- Purpose: hide a robot's hip joint and keep fingers out while the thigh swings.
- Datum: the crossing of the pitch axis x and the roll axis y; y rearward, z up.
- Carrier: a metal web with its top edge at z = 34 and M3 threads at x = −0.5, y = 0 and 24. Screws go in from above.
- Pitch reducer: 87 mm across, round the x axis, from x = 8 to 50; its nose, 70 mm across, reaches x = 5.
- Thigh cover: a curved tongue, x = −30 to 30, between radii 56.5 and 59 round x. With the thigh hanging, its tip is at y = −34, z = 48; at the front it leaves the curve at y = −56, z = 18 and runs straight down to y = −72, z = −28.5. It swings from 40° back to 65° forward. The slots beside it are open out to x = ±49.
- Fork above, with walls at x = ±33 to ±44: their lower edges are at z = 91 or more from y = −38 to 30, and fall to 85 at y = 46. The shroud rolls ±30° beneath them.
- Behind: the roll motor's end from y = 52, at z = 64 to 100, and the carrier's plate from y = 56. The leg's cable, 7 mm thick, comes down near y = 46, between x = −27 and 15.
- No load but touch.
- White finish, indoors, 10 a year.

The tongue must pass through this cover, so the cover is built round the tongue's path. A barrel of radius 52 with a 2.5 mm wall lies inside the path, 4.5 mm clear. A bridge joins the cheeks outside it, 4 mm clear, or 1.5 mm at its front edge with the thigh 65° forward, where the tongue runs straight. Its top is at z = 81 so that the corners roll under the fork.

At the front the cover doesn't keep fingers out. The tongue's tip ends 10 mm short of the bridge with the thigh hanging, and 45 mm short at 40° back; the mouth under the bridge is 11 mm high, and the tongue shears what is in it as the thigh comes forward. A tongue that stayed under the bridge would be 52° longer, and would strike the carrier's plate at 65° forward. So the legs may have power only while nobody is within reach, and the bridge's front must bear the sign for crushed hands, ISO 7010 W024. A bridge that reached further down would be struck by the tongue's straight part at 65° forward, so neither piece can close the gap within this swing. Whether the robot may run on these terms is the lead engineer's choice.

Two cheeks, x = 33 to 46 on each side, run in the thigh's slots. They leave 3 mm to the tongue and to the slot's edge, too little for a finger. But they end at z = −38: with the thigh 40° back, each slot is open below its cheek, 19 mm wide and almost 30 mm high, and a finger there is caught as the thigh comes forward. This is one more reason to keep people out of reach while the legs have power. A 90 mm hole in each clears the reducer by 1.5 mm.

Above z = 38 the cheeks end at y = 46. Below it they go back to y = 52, 4 mm ahead of the carrier's plate, which leaves a neck of 7 mm behind that hole. A touch of 10 N on the tail's lower end, 38 mm below, bends it with 380 N mm; 13 × 7 mm has a section modulus of 106 mm³, so that is 3.6 MPa, and sintered PA12 breaks at about 45. With a rear face at y = 46 all the way down, the neck would be 1 mm, and the same touch would break it: 2.2 mm³ gives 175 MPa.

Bosses of 10 mm reach down from the barrel to the web, with a 3 mm floor under each screw's head and a well above it for the key.

A barrel closed in between cheeks and bridge would need a mould with slides. Ten a year don't pay for one, so it is sintered from PA12, filled and painted.

The part in FreeCAD (millimetres):

```python
"""Hip shroud."""

import math
import FreeCAD as App
import Part
from FreeCAD import Vector

WALL = 2.5
FAR = 500  # longer than any piece
SCREW_LENGTH, SCREW_HOLE, SCREW_HEAD = 8, 3.4, 5.5  # M3: length, clearance hole, head
BOSS_D, BOSS_FLOOR = 10, 3  # a cover's screw boss, and the floor under its screw's head
REDUCER_D = 87
CROSS_R = 34
FORK = 50
SHROUD_X = (33, 46)
HIP_SHROUD_SCREWS = [(-0.5, 0), (-0.5, 24)]
HIP_TONGUE_R = 59


def box(u0, u1, v0, v1, r=0):
    return [(u0 + r, v0 + r, r), (u1 - r, v0 + r, r), (u1 - r, v1 - r, r), (u0 + r, v1 - r, r)]


def polar(r, angle):
    return r * math.cos(math.radians(angle)), r * math.sin(math.radians(angle))


def contour(circles, x):
    """The outline that runs anticlockwise round circles (y, z, r); r is negative in a hollow corner, and left off at a sharp one."""
    circles = [(*c, 0)[:3] for c in circles]
    pairs = list(zip(circles, circles[1:] + circles[:1]))
    headings = []
    for a, b in pairs:
        lean = (b[2] - a[2]) / math.dist(a[:2], b[:2])
        headings.append(math.atan2(b[1] - a[1], b[0] - a[0]) - math.asin(max(-1, min(1, lean))))

    def spot(c, heading):
        return Vector(x, c[0] + c[2] * math.sin(heading), c[1] - c[2] * math.cos(heading))

    edges = []
    for (a, b), came, goes in zip(pairs, headings[-1:] + headings[:-1], headings):
        sweep = (goes - came) % math.tau if a[2] > 0 else -((came - goes) % math.tau)
        start, end, after = spot(a, came), spot(a, goes), spot(b, goes)
        if (start - end).Length > 1e-4:
            edges.append(Part.Arc(start, spot(a, came + sweep / 2), end).toShape())
        if (end - after).Length > 1e-4:
            edges.append(Part.LineSegment(end, after).toShape())
    return Part.Face(Part.Wire(edges))


def prism(circles, x0, x1):
    return contour(circles, x0).extrude(Vector(x1 - x0, 0, 0))


def barrel_rod(r, half):
    """A cylinder along the X axis, half its length each way."""
    return Part.makeCylinder(r, 2 * half, Vector(half, 0, 0), Vector(-1, 0, 0))


def rods(d, z0, z1, points):
    return [Part.makeCylinder(d / 2, z1 - z0, Vector(x, y, z0)) for x, y in points]


def shroud(barrel, cheek, hole, arc, screws, seat):
    """A barrel over the cross piece, between two cheeks that run in the slots of a leg cover."""
    bore = barrel_rod(hole / 2, FAR)
    cheeks = [prism(cheek, x0, x1).cut(bore) for x0, x1 in (SHROUD_X, (-SHROUD_X[1], -SHROUD_X[0]))]
    start, end = arc
    sector = prism([(0, 0), polar(200, start), polar(200, (start + end) / 2), polar(200, end)], -SHROUD_X[0], SHROUD_X[0])
    outside = barrel_rod(barrel, SHROUD_X[0]).common(sector)
    inside = barrel_rod(barrel - WALL, FORK).cut(rods(BOSS_D, seat - BOSS_FLOOR, seat + 120, screws))
    return cheeks + [outside.cut(inside)]


def make_hip_shroud():
    front, top, edge = -50, 81, 58
    seat = CROSS_R + BOSS_FLOOR
    cheek = [(0, 0, 62), (38, top - 12, 12), (front + 14, top - 14, 14), (front, edge - 6)]
    pieces = shroud(52, cheek, REDUCER_D + 3, (46, 212), HIP_SHROUD_SCREWS, seat)
    tongue = prism(box(front, 22, edge, top, 8), -SHROUD_X[0], SHROUD_X[0]).cut(barrel_rod(HIP_TONGUE_R + 4, FORK))
    cover = pieces[0].multiFuse(pieces[1:] + [tongue]).removeSplitter()
    # Below z = 38 the cheeks reach further back, for a neck of 7 behind the reducer's hole
    cover = cover.cut(Part.makeBox(2 * FAR, FAR, FAR, Vector(-FAR, 46, 38)))
    cover = cover.cut(Part.makeBox(2 * FAR, FAR, 2 * FAR, Vector(-FAR, 52, -FAR)))
    cover = cover.cut(Part.makeBox(2 * FAR, 2 * FAR, FAR, Vector(-FAR, -FAR, -38 - FAR)))
    # Clearance holes, with counterbores where the heads are sunk
    for tool in rods(SCREW_HOLE, seat - SCREW_LENGTH - 1, seat + 0.5, HIP_SHROUD_SCREWS) + rods(SCREW_HEAD + 1, seat, seat + 130, HIP_SHROUD_SCREWS):
        cover = cover.cut(tool)
    return cover.removeSplitter()


result = make_hip_shroud()
Part.show(result)
```
